Between the motor of a mantel clock and its seconds shaft, one wheel takes two steps of reduction. z is measured rearward from the bearing plate's rear face. All teeth are module 0.4 with a 20° pressure angle.
- Driven by a pinion with 12 teeth, profile shift +0.5, at z 2.7 to 5.3 and 12 mm away. This part turns four times slower.
- Drives a wheel with 60 teeth, shift -0.5, at z 2.1 to 3.1 and 13.6 mm away, which turns 7.5 times slower again.
- Bearings: a 1.28 mm hole through the 1.5 mm plate, and a fixed 1.2 mm pin behind, from a shoulder at z 4.85 to its tip at z 3.05.
- 0.3 mm of end play.
- It turns in steps, up to two a second, for years without service, and the motor has little torque.
- Each clock has two, so 12,000 a year.

The ratios fix the teeth: 48 on the wheel and 8 on the pinion. Both are one acetal moulding, which is light to start and stop at each step and needs no oil. A steel arbor would add a part and a press fit.

The wheel is 1 mm thick at z 3.7 to 4.7. That puts it fully within the driving pinion's length and 0.6 mm behind the 60-tooth wheel, which it overlaps. Its profile shift is -0.5, to suit its mate.

The small pinion fills the length from z 0.15 to 3.7. With 8 teeth it would be badly undercut; a shift of +0.5 removes nearly all of that and thickens the roots.

The thicker root also makes room for the rear bearing. The 1.28 mm socket runs from the wheel's face into the pinion, down to z 2.6, and still has 0.66 mm of wall under the teeth. The front pivot is 1.2 mm thick and 1.8 mm long, so it passes right through the plate.

The part in FreeCAD (millimetres):

```python
"""Intermediate wheel. z runs rearward, as in the brief, but the bearing plate's rear face is at z = 9.1 here."""

from math import acos, cos, degrees, pi, radians, sin, tan
import FreeCAD as App
import Part
from FreeCAD import Vector

PLATE_Z = 7.6
PLATE_T = 1.5
SHAKE = 0.15
WHEEL_T = 1
PLATE_TOP = PLATE_Z + PLATE_T
INTER_Z = 12.8
PIVOT_D = 1.2
PIVOT_L = 1.8
PLAY = 0.08
LEAD_IN = 0.2
PIVOT_HOLE = PIVOT_D + PLAY
SOCKET_L = PIVOT_L + 2 * SHAKE
ROTOR_MESH = (12, 48, 12)
SECONDS_MESH = (8, 60, 13.6)
INTER_DIR = 60
ROTOR_DIR = -10
PRESSURE, SHIFT, THINNING = radians(20), 0.5, 0.12


def polar(r, angle):
    return Vector(r * cos(radians(angle)), r * sin(radians(angle)), 0)


def gear(teeth, module, shift, addendum, first):
    """Involute teeth; the first one points along the angle first."""
    base, root, tip = (module * r for r in (teeth / 2 * cos(PRESSURE), teeth / 2 + shift - 1.25, teeth / 2 + shift + addendum))

    def flank(r, middle, side):
        a = acos(min(base / r, 1))
        half = (pi / 2 + 2 * shift * tan(PRESSURE) - THINNING) / teeth + tan(PRESSURE) - PRESSURE - tan(a) + a
        return polar(r, middle + side * degrees(half))

    low = base if base - root > module / 3 else root
    mid = (low + tip) / 2
    outline = []
    for k in range(teeth):
        middle = first + k * 360 / teeth
        following = first + (k + 1) % teeth * 360 / teeth
        if low > root:
            outline.append(Part.LineSegment(flank(root, middle, -1), flank(low, middle, -1)))
        outline += [
            Part.Arc(flank(low, middle, -1), flank(mid, middle, -1), flank(tip, middle, -1)),
            Part.LineSegment(flank(tip, middle, -1), flank(tip, middle, 1)),
            Part.Arc(flank(tip, middle, 1), flank(mid, middle, 1), flank(low, middle, 1)),
        ]
        if low > root:
            outline.append(Part.LineSegment(flank(low, middle, 1), flank(root, middle, 1)))
        outline.append(Part.LineSegment(flank(root, middle, 1), flank(root, following, -1)))
    return Part.Face(Part.Wire([curve.toShape() for curve in outline]))


def pinion(mesh, toward):
    """A mesh's small gear, with a tooth toward its mate."""
    return gear(mesh[0], 2 * mesh[2] / (mesh[0] + mesh[1]), SHIFT, 0.8, toward)


def wheel(mesh, toward):
    """A mesh's large gear, with a gap toward its mate."""
    return gear(mesh[1], 2 * mesh[2] / (mesh[0] + mesh[1]), -SHIFT, 1, toward + 180 / mesh[1])


def pivot(z0, length, d=PIVOT_D):
    """A pivot down from z0, with a lead-in at its end."""
    end = z0 - length
    shaft = Part.makeCylinder(d / 2, length - LEAD_IN, Vector(0, 0, end + LEAD_IN))
    return shaft.fuse(Part.makeCone(d / 2 - LEAD_IN, d / 2, LEAD_IN, Vector(0, 0, end)))


small = pinion(SECONDS_MESH, INTER_DIR + 180).extrude(Vector(0, 0, INTER_Z - PLATE_TOP - SHAKE))
small.translate(Vector(0, 0, PLATE_TOP + SHAKE))
large = wheel(ROTOR_MESH, ROTOR_DIR).extrude(Vector(0, 0, WHEEL_T))
large.translate(Vector(0, 0, INTER_Z))

# A pivot's hole, with a funnel at the top
top = INTER_Z + WHEEL_T
hole = Part.makeCylinder(PIVOT_HOLE / 2, SOCKET_L, Vector(0, 0, top - SOCKET_L))
funnel = Part.makeCone(PIVOT_HOLE / 2, PIVOT_HOLE / 2 + LEAD_IN, LEAD_IN, Vector(0, 0, top - LEAD_IN))

result = (
    large.fuse(small)
    .fuse(pivot(PLATE_TOP + SHAKE, PIVOT_L))
    .cut(hole.fuse(funnel))
    .removeSplitter()
)
Part.show(result)
```
